We need a cover for the coupling room in the lift's drive housing, to keep fingers and loose screws away from the turning coupling. It comes off only for service, and carries no load.

The housing's top is flat, 66 mm long and 51 mm wide between its bevels. At one end the motor's flange lies against the housing and stands 1.2 mm above this top. With x from the motor's face and y from the centreline, the opening runs from x = 10 to 47.5 and is 40 mm wide. There are M2 threads at (5, ±18) and (58, ±12), 5.5 mm deep. Two M5 screws sit in 9 mm counterbores at (60, ±22.5), and a key must reach them with the cover on. Nothing should stand proud of the cover. Dark finish, 300 a year.

A flat cover with no load is a sheet part: laser-cut from 5052-H32, then countersunk and anodised black. It needs no bends.

The thickness comes from the screw heads. An M2 countersink goes about 1 mm deep, so 1.5 mm sheet takes the heads flush and still leaves some straight hole beneath. M2 x 6 screws then reach 4.5 mm into the housing's 5.5 mm threads.

The outline follows the flat top, 66 x 51 mm, but for a gap at the motor, and overlaps the opening by 5.5 mm at each side. The two corners away from the motor are cut away along the edges of the M5 counterbores, with an inside radius of 4.5 mm to match them. The housing can so be tightened or taken off with the coupling still covered.

The edge at the motor lies at x = 0.3, which leaves the cover 65.7 mm long. An edge at x = 0 would have no gap to the motor's flange, and a cover cut 0.1 mm long would press against it.

CAD program (CadQuery, mm):

```python
"""Housing lid."""

import cadquery as cq

FOOT_T, FOOT_SCREW_Y = 12, 22.5
HOUSING_L = 66
HOUSING_W = 56
HOUSING_EDGE = 2.5
LID_T = 1.5
LID_GAP = 0.3  # to the motor's flange
LID_W = HOUSING_W - 2 * HOUSING_EDGE
LID_SCREWS = [(5, -18), (5, 18), (58, -12), (58, 12)]
CLEAR = {2: 2.4, 2.5: 2.9, 3: 3.4, 4: 4.5, 5: 5.5}
CBORE = {2.5: 5, 3: 6, 4: 7.5, 5: 9}
CSK = 2.24  # ISO 10642 head, in diameters
FOOT_X = HOUSING_L - FOOT_T / 2
SIDES = (-1, 1)

notches = (
    cq.Workplane("XY")
    .pushPoints([(FOOT_X + FOOT_T / 2, s * (FOOT_SCREW_Y + FOOT_T / 2)) for s in SIDES])
    .rect(FOOT_T + CBORE[5], FOOT_T + CBORE[5])
    .extrude(LID_T)
    .edges("|Z")
    .fillet(CBORE[5] / 2)
)

lid = (
    cq.Workplane("XY", origin=(LID_GAP, 0, 0))
    .box(HOUSING_L - LID_GAP, LID_W, LID_T, centered=(False, True, False))
    .cut(notches)
    .copyWorkplane(cq.Workplane("XY", origin=(0, 0, LID_T)))
    .pushPoints(LID_SCREWS)
    .cskHole(CLEAR[2], CSK * 2, 90)
)

result = lid
```
